Housing trays of a current transformer are cemented end to end, and this small piece ties two of them together across the seam at their open rim, until epoxy is poured and sets. Take the seam and the rim as datums. The notch is 10.2 mm long, centred on the seam, 3 deep from the rim and open through the 2.2 mm wall. Below it, on the wall's inner face, two grooves lie 4.1 mm either side of the seam, 1.9 wide, 1.1 deep and 7.1 long.

A decorative groove, 0.5 deep, follows the seam on the outside and should carry on across the piece. It is 1.2 wide at the trays' front; one edge stays 0.6 from the seam, and the other draws in with the mould's draft, which leaves 0.94 at the notch's floor. It is pushed in from the rim by hand and must not stand proud anywhere. The trays are PC-ABS and are joined with solvent cement. 480,000 are used a year.

At 480,000 a year a tiny injection moulding is the obvious route, and PC-ABS V0 takes the same solvent cement as the trays.

It is a staple. The bridge is 10 x 3 mm and as thick as the wall, 2.2, so it fills the notch flush inside and out with 0.1 to spare at each end. Two prongs, 4.1 either side of the middle, run 7 mm down the grooves. One sits in each tray with 0.15 of play a side, so the seam can open at the rim by about 0.3 at most while the cement is soft.

The prongs are 1 mm thick and lie against the inner side, leaving the outer face of the wall whole. They are 1.6 wide at the root and taper by 2° a side, which helps them find the grooves and leave the mould. A notch 1.2 wide and 0.5 deep carries the seam's groove over the bridge. One edge runs on in line; the other steps out by 0.26, as the groove has narrowed there. That shows only close up, and lets the key go in without regard to left and right.

The model, in build123d:

```python
"""Key. A staple across a seam, flush in the rim; the seam's groove runs on over it."""

from build123d import *

WALL = 2.2
GROOVE_W = 1.2
GROOVE_DEEP = 0.5
KEY_L = 10
KEY_H = 3
PRONG_X, PRONG_W, PRONG_T, PRONG_L = 4.1, 1.6, 1, 7
FROM_START = (Align.CENTER, Align.MIN)

with BuildPart() as key:
    with BuildSketch():
        Rectangle(KEY_L, KEY_H, align=(Align.CENTER, Align.MAX))
    extrude(amount=WALL)
    with BuildSketch(Plane.XY.offset(WALL)):
        with Locations((-PRONG_X, -KEY_H), (PRONG_X, -KEY_H)):
            Trapezoid(PRONG_W, PRONG_L, 88, rotation=180, align=FROM_START)
    extrude(amount=-PRONG_T)
    Box(GROOVE_W, 2 * KEY_H, 2 * GROOVE_DEEP, mode=Mode.SUBTRACT)

result = key.part
```
